Floor of a drone's battery bay, with the gas detector hung beneath. In mm from the hub's centre, y lengthwise:
- Four packs, 5.2 kg in all, slide in from both ends and stand within x ±86, y −166 to 66. The pair at the −y end needs air from below.
- Bay walls above, up to x ±96: 3.5 mm screws at x ±91, y −135, −50 and 35.
- A divider's 4.1 mm pegs, 2.5 long, at (0, −140) and (0, 40). They must not stick out below.
- Leg braces below: M4 bolts at (±133, ±104). Each pulls outward with about 1 kN in a firm landing.
- Detector housing below: M4 bolts at (±100, ±80).
- A 4 mm cable passes at (0, 80) through a grommet for an 8 mm hole.
- A laser altimeter under the hub, at x 112 to 130, y −8 to 18, looks straight down past the floor's edge.
- Must insulate; 30 a year.

The floor is a shelf for the packs and a tie between the legs. Both jobs suit a flat sheet: 3 mm phenolic laminate, routed. It insulates under the packs, and 3 mm hides the 2.5 mm pegs.

The sheet is 192 mm wide at the near end and 216 mm farther in, to take the detector's bolts. Four ears reach out to ±142 mm for the brace bolts, and hollow curves of 30 mm between them save area without a sharp corner. On the +x side the edge at 108 mm also keeps the sheet out of the altimeter's view, 4 mm short of its case. The far end runs to y = 115 so that the ears and the cable hole are on the same piece.

Each ear leaves 6.7 mm outside its 4.5 mm hole. A 1 kN pull would shear two planes of 6.7 × 3 mm at 25 MPa and press the hole with 1000/(4 × 3) = 83 MPa, if the bolt's grip carried nothing. This is the plate's weakest place and should be tested.

Two slots of 60 × 38 mm let air to the near packs.

The part in FreeCAD (millimetres):

```python
"""Bay floor."""

import math
import FreeCAD as App
import Part
from FreeCAD import Vector

CLEAR = {3: 3.4, 4: 4.5}  # clearance holes, ISO 273
DETECTOR_WAY = (0, 80)
FLOOR_GROMMET = (8, 11, 4)  # hole, flange, cable
LEG_TOP = (127, 104)
BRACE_BOLT = 133
BAY_Y = -50
BAY = (96, 232)  # half width, length
FLOOR_T = 3
BAY_FRAME = 10
BAY_SCREWS = (-85, 0, 85)
BAY_SCREW_X = BAY[0] - BAY_FRAME / 2
DIVIDER = (5, 4)  # spine, cross wall
DIVIDER_PEGS = (-90, 90)
PACK_X = (DIVIDER[0] / 2 + BAY[0] - BAY_FRAME) / 2
BELLY_LUGS = [(x, y) for x in (-100, 100) for y in (-80, 80)]


def mirrored(half):
    """The right half of an outline, from -y to +y, closed by its mirror image."""
    return [*half, *[(-p[0], *p[1:]) for p in half[::-1]]]


def holes(d, points, z0, z1):
    return [Part.makeCylinder(d / 2, z1 - z0, Vector(x, y, z0)) for x, y in points]


def face_of(corners):
    """A face from corners, each the three points of an arc, joined by straight lines."""
    edges = []
    for a, b in zip(corners, corners[1:] + corners[:1]):
        edges.append(Part.Arc(*a).toShape())
        edges.append(Part.LineSegment(a[-1], b[0]).toShape())
    return Part.Face(Part.Wire(edges))


def rounded(points):
    """A polygon of (x, y, corner radius)."""
    corners = []
    for before, here, after in zip(points[-1:] + points[:-1], points, points[1:] + points[:1]):
        p, r = Vector(here[0], here[1], 0), here[2]
        a = (Vector(before[0], before[1], 0) - p).normalize()
        b = (Vector(after[0], after[1], 0) - p).normalize()
        half = math.acos(max(-1, min(1, a.dot(b)))) / 2
        middle = (a + b).normalize()
        corners.append([p + a * (r / math.tan(half)), p + middle * (r / math.sin(half) - r), p + b * (r / math.tan(half))])
    return face_of(corners)


def slot(x, y, length, width):
    """A slot along x, centred on (x, y), with its overall length."""
    r = width / 2
    c = length / 2 - r
    return face_of([
        [Vector(x + c, y - r, 0), Vector(x + c + r, y, 0), Vector(x + c, y + r, 0)],
        [Vector(x - c, y + r, 0), Vector(x - c - r, y, 0), Vector(x - c, y - r, 0)],
    ])


BAY_HOLES = [(x, BAY_Y + y) for x in (-BAY_SCREW_X, BAY_SCREW_X) for y in BAY_SCREWS]
BRACE_HOLES = [(x, y) for x in (-BRACE_BOLT, BRACE_BOLT) for y in (-LEG_TOP[1], LEG_TOP[1])]
PEG_HOLES = [(0, BAY_Y + y) for y in DIVIDER_PEGS]

near, y, ear = BAY_Y - BAY[1] / 2, LEG_TOP[1], BRACE_BOLT + 9
outline = rounded(mirrored([
    (BAY[0], near, 3), (BAY[0], -y - 22, 15), (ear, -y - 9, 8), (ear, -y + 9, 8),
    (108, -y + 32, 30), (108, y - 32, 30), (ear, y - 9, 8), (ear, y + 11, 8),
]))
floor = outline.extrude(Vector(0, 0, FLOOR_T))

cuts = holes(CLEAR[4], BRACE_HOLES + BELLY_LUGS + PEG_HOLES, 0, FLOOR_T)
cuts += holes(4, BAY_HOLES, 0, FLOOR_T)
cuts += holes(FLOOR_GROMMET[0], [DETECTOR_WAY], 0, FLOOR_T)
# air under the near packs
cuts += [slot(x, near + 32, 60, 38).extrude(Vector(0, 0, FLOOR_T)) for x in (-PACK_X, PACK_X)]
floor = floor.cut(cuts)

result = floor
Part.show(result)
```
